This cover closes a round floor robot and carries its loose panels. Millimetres from the robot's centre, front −y, z from the floor. 100,000 a year.
- Posts below: (±25.5, −112), (±138, 52), (±46, 142), seats z 72. Base wall: radius 161, top z 36.
- Panels rest at z 86 inside radius 144; lips hang to z 82.3. Fixings (±112, 25), (±60, −88); magnets 4 × 2 at (±30, 108), (0, −45). A lid screw's head hangs to z 84.2 at (0, −66). Fingers reach under the lid at 143°.
- Bumper slides over z 82; its 6.4 posts, every 60° from +x, radius 162.4, move 4 back, swing 1° about (0, −157.5).
- Bin, x ±65.3, y 1–88, lifts out; stop its rim at y 6.8 against 14 N.
- Tank, left rear, lifts out. Outline: radius 140.4, a flank at 30° from (66.4, 40), x 66.4 up to y 89 and x 39.6 behind that; corners rounded 4.
- Button stems 4.8 at (±6, 127.5 ± 9); switch board (±22, 127.5), top z 81.5.
- Receiver (±11, −120), under a lens post 30.8 across that stands on z 82; wall sensor (−152, −18), top z 68, with a peg hole 8 ahead.
- Stop the brush drive at (88, −25), z 81.

The cover is a wide, stepped plate with many seats, so one ABS injection moulding carries them all. The deck is 2.6 mm thick at z 86, with radial ribs 2.6 mm deep beneath. At its edge it steps down to a 2 mm floor at z 82, which makes the groove for panel lips and bumper rim. Over 219° of the ring a shelf stands on this floor, from radius 147 to 154.3 and up to z 84.2. Left solid, the ABS would be 4.2 mm thick there against 2 mm beside it; it would sink and might pull the plate out of flat. So the shelf is cored from below, 3.3 mm wide and 2.2 mm deep, which leaves 2 mm all round. The cores stop short of three bosses, where up to 9 mm of the shelf's length stays solid and may still sink a little. Six openings in that floor follow the bumper posts' sweep.

Curtain walls hang to z 36.6, just above the base wall, and are left open in places. Six bosses reach the posts at z 72.

The bin's opening has a chamfered edge. Two ribs at x ±30 stop the rim at y 6.8 and take at most 7 N each. Their faces are upright up to z 80.4 and slope away above it, so the bin is led in as it comes down.

Button stems run in 5.1 mm holes 4 mm long. A finger well sunk to z 76 gives a hold under the lid.

CAD program (CadQuery, mm):

```python
"""Top cover. The deck under the panels and the floor of the groove."""

import math
import cadquery as cq

WALL, DRAFT, LEAD_IN = 2, 0.5, 0.4
PILOT, SMALL_PILOT = 2.3, 1.75  # for ST2.9 and ST2.2 thread-forming screws (ISO 7049)
SMALL_CLEAR = 2.4
BOSS = 6.4
SMALL_BOSS = 5
BODY_R = 170
GROOVE_Z, DECK_Z, DECK_R, SHELL_T = 82, 86, 143.5, 2.6
SHELF_R0, SHELF_R1, SHELF_Z, SHELF_ARCS = 147, 154.3, 84.2, ((201.5, 385.5), (160, 195))
SHELF_CORE_ARCS = ((202.3, 379), (22.3, 24.7), (161, 185.3), (188.2, 194.2))  # short of the shelf's ends and of the bosses under it
KNOB_D = 31
POST_AT = (0, -120)
BUTTON_AT = (0, 127.5)
POST_SCREWS = 11
BUTTON_STEMS = (6, 9)
WELL_ANGLE, WELL_SPAN, WELL_R0, WELL_R1, WELL_Z = 143, 10, 135, 157, 76  # the finger well under the lid's edge
CHASSIS_R = 161
CURB_Z = 36
SHROUD_ARCS = ((5, 55), (65, 80), (100, 115), (125, 175), (209, 235), (305, 331), (340, 355))  # open at the sensors, the exhaust, the bumper's posts and the corners of the wheel housings
DECK_RIBS = (0, 130, 156, 180, 205, 225, 250, 290, 315, 335)
BUMP_TRAVEL = 4
BUMP_POST_R = 162.4
BUMP_POSTS = range(0, 360, 60)
BUMP_PEG_Y = -157.5
BUMP_SWING = 1
BUMP_SKEW = BUMP_POST_R * math.radians(BUMP_SWING)  # how far it slides for a full swing, with one side post on its stop
COVER_POSTS, COVER_POST_Z = ((25.5, -112), (138, 52), (46, 142)), 72
PANEL_SCREWS, MAGNETS, MAGNET_D, MAGNET_T = ((112, 25), (60, -88)), ((30, 108), (-30, 108), (0, -45)), 4, 2
DISC_SCREW_R, DISC_SCREW_ANGLES = 66, (30, 150, 270)
BOARD_T = 1.6
KEY_BOARD_Z = 79.9
KEY_BOARD_SCREW = 22
KEY_LAMP_X = 14.5
WALL_SENSOR_AT = (-152, -18)
WALL_SENSOR_PEG = 8
WALL_SENSOR_Z = 68
PINION = (0.5, 11, 0.35)
FIRST_WHEEL, FIRST_PINION = (0.5, 44, -0.35), (0.6, 12, 0.35)
IDLER_WHEEL, ROLLER_WHEEL = (0.6, 34, -0.35), (0.6, 26, 0.35)
MOTOR_HOUSING_R = 15
ROLLER_Y = -10
ROLLER_R = 20
HEAD_PIVOT_Y = -70
HEAD_PIVOT_Z = 18
HEAD_LIFT = 7
HEAD_X = 86
BIN_X = 63
BIN_Y0 = 8
BIN_Y1 = 84
BIN_Z = 80.4
BIN_RIM = 1.2
HOOK_LUG = 2.4
TAB_OUT = 4.4
BIN_OPENING_Y, BIN_STOP_Y = BIN_Y0 - HOOK_LUG - TAB_OUT - 1.6, BIN_Y0 - BIN_RIM
BIN_STOP_X, BIN_STOP_Z, BIN_STOP_RAMP, BIN_STOP_LEAN = 30, 76, 2.5, 0.4  # two ribs in the top cover's opening hold the bin's rim against the duct seal's push
TANK_R = 140.4
TANK_CORNER = (66.4, 40)
TANK_NOOK = (39.6, 89)
TANK_ANGLE = 30


def polar(r, angle, about=(0, 0)):
    return about[0] + r * math.cos(math.radians(angle)), about[1] + r * math.sin(math.radians(angle))


def pairs(*points):
    """Each point on the left, then its mirror image on the right."""
    return [(side * x, y) for x, y in points for side in (1, -1)]


def spun(body, angle):
    return body.rotate((0, 0, 0), (0, 0, 1), angle)


def discs(d, points, z0, z1, draft=DRAFT):
    """Round studs from z0 to z1, narrowing toward z1 by the draft."""
    return cq.Workplane(origin=(0, 0, z0)).pushPoints(points).circle(d / 2).extrude(z1 - z0, taper=draft)


def holes(d, points, z0, z1):
    return discs(d, points, z0, z1, 0)


def pilots(d, points, z0, z1):
    """Deep cored holes for thread-forming screws, tapered about their size."""
    return discs(d + 0.1, points, z0, z1, 0.7)


def lead_in(d, points, z, size=LEAD_IN):
    """A chamfer at the mouth of holes that run down from z."""
    return discs(d + 2 * size, points, z, z - size - 0.1, 45)


def rect(x0, x1, y0, y1, z0, z1, r=0, draft=DRAFT):
    outline = cq.Sketch().rect(x1 - x0, y1 - y0)
    if r:
        outline = outline.vertices().fillet(r)
    return cq.Workplane(origin=((x0 + x1) / 2, (y0 + y1) / 2, z0)).placeSketch(outline).extrude(z1 - z0, taper=draft)


def prism(wire, z0, z1):
    return cq.Workplane(origin=(0, 0, z0)).add(wire.moved(cq.Location((0, 0, z0)))).toPending().extrude(z1 - z0)


def sector(r0, r1, a0, a1, z0, z1, draft=DRAFT):
    """Part of a ring, narrowing toward z1 on all four sides."""
    inset = abs(z1 - z0) * math.tan(math.radians(draft))
    band = (
        cq.Workplane("XZ")
        .polyline([(r0, z0), (r1, z0), (r1 - inset, z1), (r0 + inset, z1)])
        .close()
        .revolve(a1 - a0 + 1)
    )
    band = spun(band, a0 - 0.5)
    below, above = 2 * z0 - z1, 2 * z1 - z0
    for angle, side in ((a0, -1), (a1, 1)):  # trim the ends to their draft
        end = (
            cq.Workplane("YZ", origin=(r0 - 1, 0, 0))
            .polyline([(side * inset, below), (-side * 2 * inset, above), (side * 3, above), (side * 3, below)])
            .close()
            .extrude(r1 - r0 + 2)
        )
        band = band.cut(spun(end, angle))
    return band


def centres(a, b):
    return a[0] * (a[1] + b[1]) / 2


ROLLER_STAGES = (ROLLER_WHEEL, IDLER_WHEEL, 80), (IDLER_WHEEL, FIRST_PINION, 140), (FIRST_WHEEL, PINION, 100)  # 8.7:1
DISC_SCREWS = [polar(DISC_SCREW_R, angle) for angle in DISC_SCREW_ANGLES]
POST_SCREWS_AT = pairs((POST_SCREWS, POST_AT[1]))
BUTTON_STEMS_AT = pairs(*((BUTTON_STEMS[0], BUTTON_AT[1] + way * BUTTON_STEMS[1]) for way in (1, -1)))
KEY_SCREWS_AT = pairs((KEY_BOARD_SCREW, BUTTON_AT[1]))


def post_way(angle, d, z0, z1):
    """What a post sweeps as the bumper gives, straight back or with a swing to either side."""
    x, y = polar(BUMP_POST_R, angle)
    poses = ((0, 0), (BUMP_TRAVEL, 0), (BUMP_SKEW, BUMP_SWING), (BUMP_SKEW, -BUMP_SWING))
    spots = [
        (
            cq.Location((0, 0, 0), (0, 0, 1), -angle)
            * cq.Location((0, BUMP_PEG_Y + back, 0), (0, 0, 1), swing)
            * cq.Location((x, y - BUMP_PEG_Y, 0))
        ).toTuple()[0]
        for back, swing in poses
    ]
    xs, ys = [p[0] for p in spots], [p[1] for p in spots]
    return spun(rect(min(xs) - d / 2, BODY_R + d, min(ys) - d / 2, max(ys) + d / 2, z0, z1, d / 2 - 0.5, 0), angle)


def post_notch(z0, z1, more=0):
    """A band round two circles, open toward the rim."""
    y, reach = POST_AT[1], 40
    r0, r1 = KNOB_D / 2 + 0.7 + more, 20 + more
    s = (r1 - r0) / reach
    c = math.sqrt(1 - s * s)
    return (
        cq.Workplane(origin=(0, 0, z0))
        .moveTo(r0 * c, y + r0 * s)
        .threePointArc((0, y + r0), (-r0 * c, y + r0 * s))
        .lineTo(-r1 * c, y - reach + r1 * s)
        .threePointArc((0, y - reach - r1), (r1 * c, y - reach + r1 * s))
        .close()
        .extrude(z1 - z0, taper=DRAFT)
    )


def tank_outline():
    """The tank in plan: beside the bin, and in behind its corner."""
    x, y = TANK_NOOK
    ux, uy = polar(1, TANK_ANGLE)
    along = TANK_CORNER[0] * ux + TANK_CORNER[1] * uy
    reach = math.sqrt(along**2 - TANK_CORNER[0] ** 2 - TANK_CORNER[1] ** 2 + TANK_R**2) - along
    wire = (
        cq.Workplane()
        .moveTo(*TANK_CORNER)
        .lineTo(*polar(reach, TANK_ANGLE, TANK_CORNER))
        .threePointArc(polar(TANK_R, 50), (x, math.sqrt(TANK_R**2 - x**2)))
        .lineTo(x, y)
        .lineTo(TANK_CORNER[0], y)
        .close()
        .val()
    )
    return wire.fillet2D(4, wire.Vertices())


def well_outline(more=0):
    """The finger well in plan, grown by more on every side."""
    r0, r1 = WELL_R0 - more, WELL_R1 + more
    half0, half1 = (WELL_SPAN / 2 + math.degrees(math.asin(more / r)) for r in (r0, r1))
    wire = (
        cq.Workplane()
        .moveTo(*polar(r0, WELL_ANGLE - half0))
        .lineTo(*polar(r1, WELL_ANGLE - half1))
        .threePointArc(polar(r1, WELL_ANGLE), polar(r1, WELL_ANGLE + half1))
        .lineTo(*polar(r0, WELL_ANGLE + half0))
        .threePointArc(polar(r0, WELL_ANGLE), polar(r0, WELL_ANGLE - half0))
        .close()
        .val()
    )
    return wire.fillet2D(4 + more, wire.Vertices())


def finger_well(z0, z1, more=0):
    """The finger well from z0 to z1, narrowing toward z1 by the draft."""
    inset = abs(z1 - z0) * math.tan(math.radians(DRAFT))
    wires = [well_outline(by).moved(cq.Location((0, 0, z))) for by, z in ((more, z0), (more - inset, z1))]
    return cq.Workplane(obj=cq.Solid.makeLoft(wires, True))


def bin_opening(more, z0, z1, draft=DRAFT):
    return rect(-BIN_X - 4 - more, BIN_X + 4 + more, BIN_OPENING_Y - more, BIN_Y1 + 5.6 + more, z0, z1, 3 + more, draft)


under, edge = DECK_Z - SHELL_T, CHASSIS_R + 0.5
bin_stop = (
    cq.Workplane("YZ")
    .polyline([
        (BIN_OPENING_Y, BIN_Z), (BIN_OPENING_Y + BIN_STOP_LEAN, BIN_STOP_Z), (BIN_STOP_Y, BIN_STOP_Z), (BIN_STOP_Y, BIN_Z),
        (BIN_STOP_Y - BIN_STOP_RAMP, DECK_Z), (BIN_OPENING_Y - WALL, DECK_Z),
    ])
    .close()
    .extrude(BIN_X, both=True)
)
posts = pairs(*COVER_POSTS)

cover = (
    cq.Workplane("XZ")
    .polyline([
        (0, DECK_Z), (DECK_R - 0.1, DECK_Z), (DECK_R, GROOVE_Z), (edge, GROOVE_Z), (edge, GROOVE_Z - WALL),
        (DECK_R - WALL, GROOVE_Z - WALL), (DECK_R - WALL - 0.1, under), (0, under),
    ])
    .close()
    .revolve()
)
for arc in SHELF_ARCS:
    cover = cover.union(sector(SHELF_R0, SHELF_R1, *arc, GROOVE_Z, SHELF_Z, 2))
for arc in SHELF_CORE_ARCS:  # cored from below, against sinking
    cover = cover.cut(sector(SHELF_R0 + WALL, SHELF_R1 - WALL, *arc, GROOVE_Z - WALL, SHELF_Z - WALL, 2))

cover = cover.union(post_notch(under, GROOVE_Z - WALL, WALL).intersect(discs(2 * DECK_R - 2, [(0, 0)], under, GROOVE_Z - WALL)))
cover = cover.cut(post_notch(DECK_Z, GROOVE_Z).intersect(discs(2 * DECK_R + 2, [(0, 0)], DECK_Z, GROOVE_Z)))
for angle in BUMP_POSTS:
    cover = cover.cut(post_way(angle, BOSS + 1, GROOVE_Z, GROOVE_Z - WALL))
for arc in SHROUD_ARCS:
    cover = cover.union(sector(edge - 3, edge - 0.3, *arc, GROOVE_Z - WALL, CURB_Z + 0.6))
for angle in DECK_RIBS:
    cover = cover.union(spun(rect(84, DECK_R - 1, -0.7, 0.7, under, under - 2.6), angle))

cover = (
    cover.union(bin_opening(1.6, under, under - 3))
    .cut(bin_opening(0, DECK_Z, under - 3, 0))
    .cut(prism(tank_outline().offset2D(0.6)[0], DECK_Z, under - 3))
    .cut(bin_opening(1.2, DECK_Z, DECK_Z - 1.3, 45))
)
for x, y in pairs((BIN_STOP_X, BIN_STOP_Y)):
    rib = rect(x - WALL / 2, x + WALL / 2, BIN_OPENING_Y - WALL, y, BIN_STOP_Z, DECK_Z)
    cover = cover.union(rib.intersect(bin_stop))

cover = (
    cover.union(finger_well(GROOVE_Z - WALL, WELL_Z - WALL, WALL))
    .union(prism(well_outline(WALL), under, GROOVE_Z - WALL).intersect(discs(2 * DECK_R - 2, [(0, 0)], under, GROOVE_Z - WALL, 0)))
    .cut(finger_well(DECK_Z, WELL_Z))
)

cover = (
    cover.union(discs(BOSS, posts[:2], under, COVER_POST_Z))
    .union(discs(BOSS, posts[2:], GROOVE_Z - WALL, COVER_POST_Z))
    .cut(holes(PILOT, posts[2:], COVER_POST_Z, GROOVE_Z - 1.2))
    .cut(pilots(PILOT, posts[:2], COVER_POST_Z, under))
)

peg = polar(WALL_SENSOR_PEG, 270, WALL_SENSOR_AT)
cover = (
    cover.union(discs(SMALL_BOSS, [WALL_SENSOR_AT], GROOVE_Z - WALL, WALL_SENSOR_Z))
    .union(discs(3.4, [peg], GROOVE_Z - WALL, WALL_SENSOR_Z))
    .union(discs(2.2, [peg], WALL_SENSOR_Z, WALL_SENSOR_Z - 2, 2))
    .cut(pilots(SMALL_PILOT, [WALL_SENSOR_AT], WALL_SENSOR_Z, WALL_SENSOR_Z + 10))
)

cover = (
    cover.union(discs(MAGNET_D + 3.6, MAGNETS, under, DECK_Z - MAGNET_T - 1.6))
    .cut(holes(MAGNET_D + 0.1, MAGNETS, DECK_Z, DECK_Z - MAGNET_T))
    .union(discs(8, BUTTON_STEMS_AT, under, GROOVE_Z))
    .cut(holes(5.1, BUTTON_STEMS_AT, DECK_Z, GROOVE_Z))
    .cut(lead_in(5.1, BUTTON_STEMS_AT, DECK_Z))
    .cut(lead_in(MAGNET_D + 0.1, MAGNETS, DECK_Z, 0.3))
)

x, y = BUTTON_AT
cover = (
    cover.union(discs(9.4, [BUTTON_AT], DECK_Z, DECK_Z + 2))  # centres the button's spring, and stops the button
    .cut(rect(x - 3.2, x + 3.2, y - 3.2, y + 3.2, under, DECK_Z - 0.8, 1.5, 0))
    .cut(holes(4.5, [BUTTON_AT], DECK_Z + 2, under))
    .cut(holes(4, [(KEY_LAMP_X, BUTTON_AT[1])], DECK_Z, under))  # the lamp glows round the button
    .union(discs(SMALL_BOSS, KEY_SCREWS_AT, under, KEY_BOARD_Z + BOARD_T))
    .union(discs(SMALL_BOSS, KEY_SCREWS_AT, DECK_Z, DECK_Z + 2.1))
    .cut(holes(SMALL_PILOT, KEY_SCREWS_AT, KEY_BOARD_Z, DECK_Z + 1))
)

cover = (
    cover.cut(holes(4.8, pairs(*PANEL_SCREWS), under, DECK_Z - WALL))
    .cut(holes(SMALL_CLEAR, [*pairs(*PANEL_SCREWS), *POST_SCREWS_AT], DECK_Z, GROOVE_Z - WALL))
    .cut(holes(9, [POST_AT, DISC_SCREWS[2]], DECK_Z, GROOVE_Z - WALL))
)

motor = (0, 0)
for wheel, pinion, angle in ROLLER_STAGES:
    motor = polar(centres(wheel, pinion), angle, motor)
stop_x, stop_y, stop_z = (
    cq.Location((0, HEAD_PIVOT_Y, HEAD_PIVOT_Z), (1, 0, 0), HEAD_LIFT)
    * cq.Location((HEAD_X + 2, ROLLER_Y + motor[0] - HEAD_PIVOT_Y, ROLLER_R + motor[1] - HEAD_PIVOT_Z))
).toTuple()[0]
cover = cover.union(rect(stop_x - 1, stop_x + 1, stop_y - 6, stop_y + 6, under, stop_z + MOTOR_HOUSING_R))  # the brush head's upper stop

result = cover
```
